We need the rigid middle of a tiny link. It passes a push or pull of up to 0.067 N from a piezo bender to a camera's crank. The link is one continuous film with a stiff facing on each side; you design the facing.

Datum is the pivot at the bender, with the second pivot 1.0 mm outward. The film bends by up to 11 degrees at the first and 23 degrees at the second. It is 0.023 mm thick and 1.6 mm high, cut into a strap 0.3 mm high at the top and another at the bottom, with an open window between.

The facings beyond each pivot will mirror your edges about it. Plain bending strain must stay under 0.8 %, yet as much of the link as possible should be rigid. Each bond takes 0.0125 mm. There are two in every unit, so 20 a year, used in dry air.

How far each edge stays from its pivot decides everything here. At the crank, 23 degrees over 0.6 mm of free film strain it by 0.0115 x 0.40 / 0.6 = 0.77 %, so the edge stays 0.3 mm away. At the bender, 11 degrees need less: 0.4 mm of film gives 0.55 %, with the edge at 0.2 mm. A rigid length of 0.5 mm remains.

The height is the film's 1.6 mm, so both straps are held over their full width. Between them the two skins bond to each other through the film's window, which makes the link one solid piece.

Titanium foil of 0.05 mm is far stiffer than the film, so the bending stays at the pivots. A rectangle this small can't be placed by hand: it is laser-cut in a whole sheet, bonded, and then cut free.

CAD program (CadQuery, mm):

```python
"""Link skin. x runs outward, and the datum, the pivot at the bender, is at x = 1.8; y is the height, from the film's middle."""

import cadquery as cq

skin = 0.05
pan_x = 2.5
crank_flexure = 0.6
tip_flexure = 0.4
link_l, link_h, crank_offset = 1.0, 1.6, 0.3  # link_l: pivot to pivot; crank_offset: of the crank's pivot, outward from the pan axis
crank_pivot_x = pan_x + crank_offset
tip_pivot_x = crank_pivot_x - link_l

link_from, link_to = tip_pivot_x + tip_flexure / 2, crank_pivot_x - crank_flexure / 2
thickness = skin

result = (
    cq.Workplane("XY")
    .center((link_from + link_to) / 2, 0)
    .rect(link_to - link_from, link_h)
    .extrude(thickness)
)
```
